Design the fixed half of a rotary valve that joins one common line to any of eight. A PTFE disc of 31 mm nominal diameter turns against it, pressed on with 265 N; its groove runs from the centre to a radius of 12 mm. The disc's face lies 1 mm inside the housing's 31 mm bore. The housing is 50 mm across, with M3 threads at 20.5 mm radius, at 112.5, 202.5 and 337.5 degrees. Nine 1/4-28 flat-bottom fittings or plugs, 7 mm across flats, go in from the front and need 8 mm of depth. The ports stand every 45 degrees, one of them straight down. Liquids are salt solutions at up to 0.1 MPa. We build 300 valves a year.

Bubbles or a leak should be visible, so the stator is clear acrylic: a turned disc, 50 mm across like its housing. A spigot 1 mm high and 30.9 mm across centres it in the bore and brings its face to the disc. That face is lapped, because it is the seal itself and there is no gasket.

Behind it the body is 12 mm thick. The fittings' holes take 8 mm of the 13 mm in all, and 5 mm stays solid round each 1 mm channel. Narrow channels keep little liquid between port and disc.

On the 12 mm radius, ports 45 degrees apart are 9.2 mm from each other. The fittings' hexagons are 8.1 mm over their corners, so they just clear.

The three screws, in plain 3.4 mm holes, share the 265 N unevenly: 110 N on the one that stands alone and 78 N on each of the others. Their uneven spacing means the ports cannot be fitted in a wrong position.

CAD program (CadQuery, mm):

```python
"""Valve stator. z = 0 is the back face of the housing, and z = 30 its front face, on which the stator lies.
z points to the front and y up; angles run counter-clockwise from +x, which is on the right as seen from the front."""

import math
import cadquery as cq


def row(first, pitch, count):
    return [first + k * pitch for k in range(count)]


def spokes(radius, angles):
    return [(radius * math.cos(math.radians(a)), radius * math.sin(math.radians(a))) for a in angles]


def ring(radius, count, first=0):
    return spokes(radius, row(first, 360 / count, count))


HOUSING_D = 50
HOUSING_LONG = 30
HOUSING_BORE = 31
STATOR_SCREWS = spokes(20.5, (112.5, 202.5, 337.5))
STATOR_T, STATOR_SPIGOT = 12, 1
PORT_R = 12
VALVE_PORTS = ring(PORT_R, 8, -90)
PORT_D = 6.35
PORT_DRILL = 5.45
PORT_THREAD = 6.5
PORT_DEEP = 8
CHANNEL = 1
CLEARANCE = {2.9: 3.2, 3: 3.4, 4: 4.5}


def turned(profile):
    """A section of (diameter, z) revolved about z."""
    points = [(d / 2, z) for d, z in profile]
    return cq.Workplane("XZ").polyline(points).close().revolve(360, (0, 0), (0, 1))


def chamfered(d, low, high, c=0.5):
    return [(d - 2 * c, low), (d, low + c), (d, high - c), (d - 2 * c, high)]


def bored(section, d):
    return [(d, section[0][1]), *section, (d, section[-1][1])]


STATOR_SECTION = [(HOUSING_BORE - 0.7, HOUSING_LONG - STATOR_SPIGOT), (HOUSING_BORE - 0.1, HOUSING_LONG - STATOR_SPIGOT + 0.3), (HOUSING_BORE - 0.1, HOUSING_LONG), *chamfered(HOUSING_D, HOUSING_LONG, HOUSING_LONG + STATOR_T)]
STATOR_PORTS = [(0, 0), *VALVE_PORTS]

stator = (
    turned(bored(STATOR_SECTION, 0))
    .faces(">Z")
    .workplane(origin=(0, 0, 0))
    .pushPoints(STATOR_PORTS)
    .hole(CHANNEL)
    .pushPoints(STATOR_PORTS)
    .hole(PORT_DRILL, PORT_DEEP)
    .pushPoints(STATOR_PORTS)
    .hole(PORT_D, PORT_THREAD)
    .pushPoints(STATOR_SCREWS)
    .hole(CLEARANCE[3])
)

result = stator
```
